A robot hand's hard palm needs a soft, grippy surface on which a 65 mm, 58 g ball rolls and against which a grasped load presses with up to 98 N. It must come off for cleaning without tools.

The palm, measured from its heel, widens from 50 mm to 82.5 mm at 44 mm, while its face drops by about 24 mm. Four finger roots continue from there; their joints begin 64 mm from the heel and must stay free. So must the thumb's corner: outside a curved line from 8 mm off centre at the heel, through 9.5 mm at 12 mm, 15.3 mm at 22 mm and 23 mm at 31 mm, to 30 mm off centre at 36 mm. The back of the palm may be covered by 2 mm, except within 13 mm of the heel, where two screws and two pins sit. Three clefts between the finger roots run right through the palm; they begin 25 mm from the heel and are 7 to 10 mm wide at 44 mm. Each flank has a round pocket, 3.5 mm across and 1.5 deep: 16 mm from the heel on the little finger's side, 41 mm on the thumb's.

Ten are needed yearly.

Soft, grippy and removable points to silicone that holds itself by its own stretch. I make the pad a closed band. The cushion covers the palm's face, and a strip 1.6 mm thick, about 30 mm wide in the middle and 7 mm at the thumb's side, runs round the back.

Since the palm widens toward the fingers, a plain band would creep to the narrow heel. Two studs, moulded on the inside, drop into the flank pockets and stop that.

With an inside of the palm's exact size, the band wouldn't be stretched once it is on, and would sit without grip. So I make the whole pad, studs included, to 97% in width and height. The palm then stretches it by about 2.5 mm over its 82.5 mm.

Over the middle of the palm the cushion is about 2.5 to 3.5 mm thick. Its outside is a smooth surface that falls from a mound at the heel toward the fingers, so the ball meets no steps. Over the clefts nothing backs the cushion, and it gives more there. The edge curves round the thumb's corner and ends about 58 mm from the heel, short of the joints.

It is cast between two mould halves round a core of the palm's shape, without the clefts and scaled to 97% in width and height like the pad, and peeled off that core. The silicone's stretch lets the closed band and the studs come free.

CAD program (build123d, mm):

```python
"""Palm pad, drawn in place on the palm. The palm's heel is at x = -30, and x falls toward the fingers; y runs from the centre to the thumb's side, z out of the palm's face."""

import functools
import math
from build123d import *

PALM = [
    (-30, [(-27, -3), (-20, 9), (0, 10), (17, 9), (23, 6)], [(23, -12), (10, -14), (-10, -14), (-27, -12)]),
    (-38, [(-31, -3), (-21, 9), (0, 9.5), (17, 7), (24, 3)], [(24, -15), (10, -19), (-10, -19), (-31, -15)]),
    (-52, [(-36.5, -6), (-25, 0), (0, -4), (18, -7), (30, -9)], [(30, -22), (12, -26), (-12, -25), (-36.5, -19.5)]),
    (-63, [(-39.5, -9), (-27, -7.5), (0, -11), (20, -12.5), (36, -12)], [(36, -26), (12, -29), (-12, -27.5), (-39.5, -22.5)]),
    (-74, [(-42.5, -11), (-28, -11.5), (0, -14.5), (22, -15), (40, -13.5)], [(40, -28.5), (12, -31), (-12, -29.5), (-42.5, -26)]),
]
PALM_END = PALM[-1][0]
PAD = [
    (-31, [(-29.5, -4), (-21, 11), (0, 12), (17, 11), (26, 4)]),
    (-38, [(-33.3, -4), (-22, 12), (0, 12.7), (17, 10), (27, 2)]),
    (-46, [(-36.7, -6), (-24, 8), (0, 5.5), (18, 2.5), (30.5, -5)]),
    (-54, [(-39.3, -7.5), (-26, 2.5), (0, -1.8), (19, -4.5), (34, -10)]),
    (-63, [(-41.8, -10), (-28, -3.5), (0, -7.5), (21, -8.5), (38.5, -12)]),
    (-72, [(-44.3, -11.5), (-30, -7.5), (0, -11), (24, -10.5), (41.5, -13)]),
    (-81, [(-45, -13.5), (-31, -10), (0, -13.5), (25, -12), (42.2, -14.5)]),
    (-90, [(-45, -16), (-31, -13), (0, -16), (25, -14.5), (42.2, -17)]),
]
PAD_EDGE = [(-31.5, 8), (-42, 9.5), (-52, 15.3), (-61, 23), (-66.5, 30)], [(-81, 43), (-82, 37), (-86.5, 21), (-88.5, 0), (-85, -19), (-79, -34), (-75.5, -46)]
PAD_HEM = [(-25, -8), (-43, -15.5), (-46, -19.5), (-66, -22), (-95, -24)]
PAD_BACK, PAD_BAND = 1.6, [(PALM_END, -5), (PALM_END, -50), (-33, -50), (-53, -5)]  # its band round the back of the palm
PAD_STUDS, PAD_STUD_D = [(-46, -32.6, -11), (-70.8, 37.3, -20)], 3.5  # the floors of two pockets in the palm's flanks, which the pad's studs fill
PAD_SCALE, PAD_MID = 0.97, -20  # the pad's undersize in width and height, and the height toward which it shrinks
CUT = Mode.SUBTRACT


def bore(a, b, d):
    a, b = Vector(a), Vector(b)
    return Solid.make_cylinder(d / 2, (b - a).length, Plane(a, z_dir=b - a))


def section_face(x, points):
    return Face(Wire.make_polygon([(x, y, z) for y, z in points]))


def pad_studs():
    return [bore((x, y, z), (x, y + math.copysign(3, y), z), PAD_STUD_D) for x, y, z in PAD_STUDS]


@functools.cache
def pad_skin():
    sections = []
    for x, row in PAD:
        top = [Vector(x, y, z) for y, z in row]
        feet = [Vector(x, p.Y, -45) for p in (top[-1], top[0])]
        crown = Edge.make_spline(top, tangents=[(0, 0, 1), (0, 0, -1)])
        sections.append(Wire([crown, Edge.make_line(top[-1], feet[0]), Edge.make_line(*feet), Edge.make_line(feet[1], top[0])]))
    heel, knuckles = PAD_EDGE
    with BuildPart() as skin:
        add(Solid.make_loft(sections))
        with BuildSketch():
            with BuildLine():
                Spline(*heel)
                Polyline(heel[-1], (heel[-1][0] - 1, knuckles[0][1]), knuckles[0])
                Spline(*knuckles)
                Polyline(knuckles[-1], (heel[0][0], knuckles[-1][1]), heel[0])
            make_face()
        extrude(amount=50, both=True, mode=Mode.INTERSECT)
    return skin.part


PAD_ROWS = [(-20, *PALM[0][1:]), *PALM, (-100, *[[(y, z - 4) for y, z in side] for side in PALM[-1][1:]])]


@functools.cache
def pad_core():
    """The palm's sections, drawn on past both ends of the pad."""
    with BuildPart() as core:
        loft([section_face(x, top + back) for x, top, back in PAD_ROWS], ruled=True)
        add(pad_studs(), mode=CUT)
    return core.part


@functools.cache
def pad_underside():
    """All that lies below the pad's hem, except its band round the back of the palm."""
    with BuildPart() as band:
        rim = lambda y, z, s: [(y + s * 0.7, z - PAD_BACK), (y + s * 5, z + 2.7), (y + s * 5, z + 8)][::-s]
        loft([section_face(x, rim(*back[0], 1) + [(y, z - PAD_BACK) for y, z in back[1:-1]] + rim(*back[-1], -1)) for x, _, back in PAD_ROWS], ruled=True)
        with BuildSketch(Plane.XZ):
            Polygon(*PAD_BAND, align=None)
        extrude(amount=60, both=True, mode=Mode.INTERSECT)
    with BuildPart() as below:
        with BuildSketch(Plane.XZ):
            Polygon(*PAD_HEM[::-1], (PAD_HEM[0][0], -55), (PAD_HEM[-1][0], -55), align=None)
        extrude(amount=60, both=True)
        add(band.part, mode=CUT)
    return below.part


with BuildPart() as pad:
    add(pad_skin())
    add(pad_underside(), mode=CUT)
    add(pad_core(), mode=CUT)

# Cast undersize, so that the palm stretches the band; in place, its inside therefore overlaps the palm
result = Pos(0, 0, (1 - PAD_SCALE) * PAD_MID) * scale(pad.part, by=(1, PAD_SCALE, PAD_SCALE))
```
